- The contact face where a swinging aluminium lever meets its stop screw. The stops set the stroke of a wafer gripper, so the face must not wear or dent.
- Lever: 10 mm wide between its two contact sides, 8 mm thick. One 4 mm reamed hole, chamfered 0.3 mm at both mouths, runs across it, in the middle of the thickness, and takes a button from each side.
- Contact face: 6.5 mm from the lever's middle plane.
- Stop screws: M5, steel, with a flat tip 3.8 mm across, in line with the hole. One holds a 2 mm sprung switch plunger, which also presses on the button.
- Load: 4.9 N at rest, and a light blow each time the lever arrives. The lever meets the screws within 3.2° of square.
- The button must stay in place without attention for the machine's life.
- Dry, clean air; no rust or loose particles.
- 600 a year.

Repeated blows from a steel screw would dent the aluminium lever, and the stroke would drift. The button puts a hard face there and spreads the force over the lever's side.

Stainless 440C hardens well and resists rust in clean, dry air. The button is turned in one chucking and hardened, and then its foot is ground, since hardening can change the size that the press fit depends on.

The foot is 4.02 mm in a 4 mm hole, so it holds by 0.02 mm of interference and needs no screw or glue. It is 4.5 mm long: two feet take up 9 mm of the 10 mm hole and can't meet, so both heads seat fully. The grinding wheel leaves a small radius under the head; up to 0.2 mm of it fits in the hole's chamfer.

The head is 1.5 mm thick, which puts its face at 5 + 1.5 = 6.5 mm from the lever's middle. At 7 mm across, it stays within the 8 mm lever, and its flat face reaches past the screw's 3.8 mm tip all round.

CAD program (CadQuery, mm):

```python
"""Stop button. Takes a stop screw's blows, so that the stroke stays as set. z = 0 is the lever's side, 5 mm from its middle plane, and the foot points down. `stock` is what the foot has to spare a side before grinding; at 0 it is drawn as ground."""

import cadquery as cq

LEAD_IN = 0.3
SMALL_BEARING = (4, 5.6, 9, 4)
PIN_D = SMALL_BEARING[0]
BUTTON_D, BUTTON_T, BUTTON_FOOT, BUTTON_TIGHT = 7, 1.5, 4.5, 0.02


def turn(*profile):
    """Revolves (radius, z) points about z."""
    return cq.Workplane("XZ").polyline(profile).close().revolve(360, (0, 0, 0), (0, 1, 0))


def press_end(diameter, length):
    """The profile of a foot that hangs from z = 0 and is pressed or slid into a bore."""
    return [(0, -length), (diameter / 2 - 0.2, -length), (diameter / 2, 2 * LEAD_IN - length), (diameter / 2, 0)]


stock = 0

head = BUTTON_D / 2
button = turn(
    *press_end(PIN_D + BUTTON_TIGHT + 2 * stock, BUTTON_FOOT),
    (head, 0),
    (head, BUTTON_T - LEAD_IN),
    (head - LEAD_IN, BUTTON_T),
    (0, BUTTON_T),
)

result = button
```
